Each launching wheel of a table tennis ball launcher sits on a small motor's plain shaft through this adapter. Distances are from the motor's mounting face.
- Shaft: 2.3 mm, round, ending at 12 mm. The motor's own bush, 10 mm across, ends at 2 mm.
- With the adapter already locked on, the motor is pushed through a 10.1 mm hole.
- Wheel hub: plastic, with a hexagon pocket 8.3 mm across flats from 6.5 to 8.7 mm, then a 5.06 mm hole to 11.2 mm. A thin M5 nut, 2.7 mm high, clamps it there.
- Speed up to 7,500 rpm, torque up to 0.02 N m.
- The wheel must come off with a spanner, and the adapter without a puller: nothing pressed on the shaft.
- Two per launcher, 40,000 a year.

A hexagon drives the hub, so the part starts as 8 mm hexagon bar and needs no milling. Brass C360 turns and taps quickly. Across its corners the bar measures 9.2 mm, so it passes the 10.1 mm hole.

The hexagon runs from 2.6 mm, just clear of the motor's bush, to a shoulder at 8.7 mm where the hub seats. A 5 mm stem goes on to 15 mm and is threaded M5 from 10.2 mm, leaving about 1 mm beyond the nut.

The bore is 2.35 mm, a slide fit, and its floor at 12 mm stops the shaft. That sets the wheel's position without a gauge. A cross hole at 4.9 mm, tapped M2.5 right through, takes the set screw below the hub's pocket. At the shaft's surface it has to hold 0.02 N m ÷ 1.15 mm = 17 N.

The model, in CadQuery:

```python
"""Wheel bush. From 8 mm hexagon bar; z counts from the motor's face. The 2.3 mm shaft stops on the bore's floor, and a set screw locks it. It passes through the motor's pilot hole."""

import math

import cadquery as cq

BUSH_AF, BUSH_THREAD, BUSH_BORE, BUSH_CHAMFER = 8, 5, 2.35, 0.3
BUSH_START = 2.6
GRUB_Z = 4.9
BUSH_SHOULDER = 8.7
BUSH_END = 15
GRUB_D = 2.5
CAN_OUT = 12

bush = (
    cq.Workplane("XY", origin=(0, 0, BUSH_START))
    .polygon(6, BUSH_AF / math.cos(math.radians(30)))
    .extrude(BUSH_SHOULDER - BUSH_START)
    .faces(">Z")
    .workplane()
    .circle(BUSH_THREAD / 2)
    .extrude(BUSH_END - BUSH_SHOULDER)
    .faces(">Z")
    .edges()
    .chamfer(0.5)
    .faces("<Z")
    .workplane()
    .hole(BUSH_BORE, CAN_OUT - BUSH_START)
    .faces("<Z")
    .edges("%CIRCLE")
    .chamfer(BUSH_CHAMFER)
)
grub = (
    cq.Workplane("XZ")
    .center(0, GRUB_Z)
    .circle(GRUB_D / 2)
    .extrude(BUSH_AF / 2, both=True)
)

result = bush.cut(grub)
```
